- Part of a robot vacuum's side brush: it joins three bristle tufts to a rigid hub and sweeps dirt inward.
- Heights are above the floor.
- Hub: ABS, a 10.6 mm core with a flange 20 mm across, from 6.2 to 7.8 mm high. Three 1.8 mm holes pierce the flange at 7.8 mm radius, midway between the tufts.
- Tufts: nylon bristles, 120° apart, 2.6 mm wide and 1.4 mm thick at the root. They start at 39 mm radius, centred 2.8 mm high, and sweep out to 86 mm.
- Torque: 0.04 N m running at 140 rpm, up to 0.25 N m when blocked.
- It strikes chair legs and carpet fringes all day. It must give way there and spring back, without shedding a tuft.

What strikes chair legs all day should bend, so the arms are TPE, moulded in one shot over the hub and the three tufts. No glue or clip is left to fail.

At the centre a disc of 26 mm diameter buries the hub's flange, with 1 mm of rubber above and below. The rubber flows through the three holes and locks itself against turning.

Each arm is 4.8 mm wide and about 3 mm thick. It slopes from 7 mm height at the disc to 2.8 mm at the tuft, which brings the bristles to the floor while the hub stays clear of it. The arm grips 7 mm of the tuft, with 0.8 mm of rubber over and under it and 1.1 mm at its sides.

A blocked arm could see 0.25 / 0.046 = 5.4 N at its end. It isn't meant to carry that: it folds back and lets the obstacle pass.

A carpet fringe can hold on to the bristles, though. The folded arm then pulls on its tuft from the disc's edge, with up to 0.25 / 0.013 = 19 N. The tuft's root is smooth and common TPE doesn't bond to nylon, so in that only friction would hold the tuft, and it could slip out. The arms' TPE is therefore a grade made to bond to nylon. Over the root's 8 x 7 = 56 mm² the bond must carry 19 / 56 = 0.34 MPa, which is little for such a grade, as long as the tufts go into the mould dry and free of grease; pull the first samples' tufts with 19 N to prove it. The hub needs no bond, as its three holes lock it.

CAD program (OpenSCAD, mm):

```openscad
// Side brush arms.
// Their TPE is a grade that bonds to nylon, as the tufts' roots are smooth.

$fn = 96;

SIDE_ARM_R = 46;
SIDE_HUB_R = 10;
SIDE_ARMS = 3;
TUFT_T = 1.4;

SIDE_ARM_ANGLES = [for (k = [0 : SIDE_ARMS - 1]) k * 360 / SIDE_ARMS];
SIDE_ARM_LINE = [[SIDE_HUB_R + 3, 7], [SIDE_ARM_R - 9, 2.8]];  // the arms slope from the hub to the bristles

r0 = SIDE_ARM_LINE[0][0];
z0 = SIDE_ARM_LINE[0][1];
r1 = SIDE_ARM_LINE[1][0];
z1 = SIDE_ARM_LINE[1][1];

module side_brush_hub_flange() {
    difference() {
        translate([0, 0, z0 - 0.8])
            cylinder(h = 1.6, r = SIDE_HUB_R);
        for (angle = SIDE_ARM_ANGLES)  // keys for the rubber
            rotate([0, 0, angle + 60])
                translate([SIDE_HUB_R - 2.2, 0, z0 - 1])
                    cylinder(h = 2, d = 1.8);
    }
}

module bristle_tuft_root() {
    translate([SIDE_ARM_R - 7, -1.3, z1 - TUFT_T / 2])
        cube([8, 2.6, TUFT_T]);
}

module ring() {
    rotate_extrude()
        polygon([
            [5.9, z0 - 1.8],
            [r0 - 1, z0 - 1.8],
            [r0, z0],
            [r0 - 1, z0 + 1.8],
            [5.9, z0 + 1.8]
        ]);
}

module arm() {
    rotate([90, 0, 0])
        linear_extrude(height = 4.8, center = true)
            polygon([
                [r0 - 2.5, z0 - 1.4],
                [r0, z0 - 1.4],
                [r1, z1 - 1.5],
                [SIDE_ARM_R, z1 - 1.5],
                [SIDE_ARM_R, z1 + 1.5],
                [r1, z1 + 1.5],
                [r0, z0 + 1.4],
                [r0 - 2.5, z0 + 1.4]
            ]);
}

module side_brush_arms() {
    difference() {
        union() {
            ring();
            for (angle = SIDE_ARM_ANGLES)
                rotate([0, 0, angle]) arm();
        }
        side_brush_hub_flange();
        for (angle = SIDE_ARM_ANGLES)
            rotate([0, 0, angle]) bristle_tuft_root();
    }
}

side_brush_arms();
```
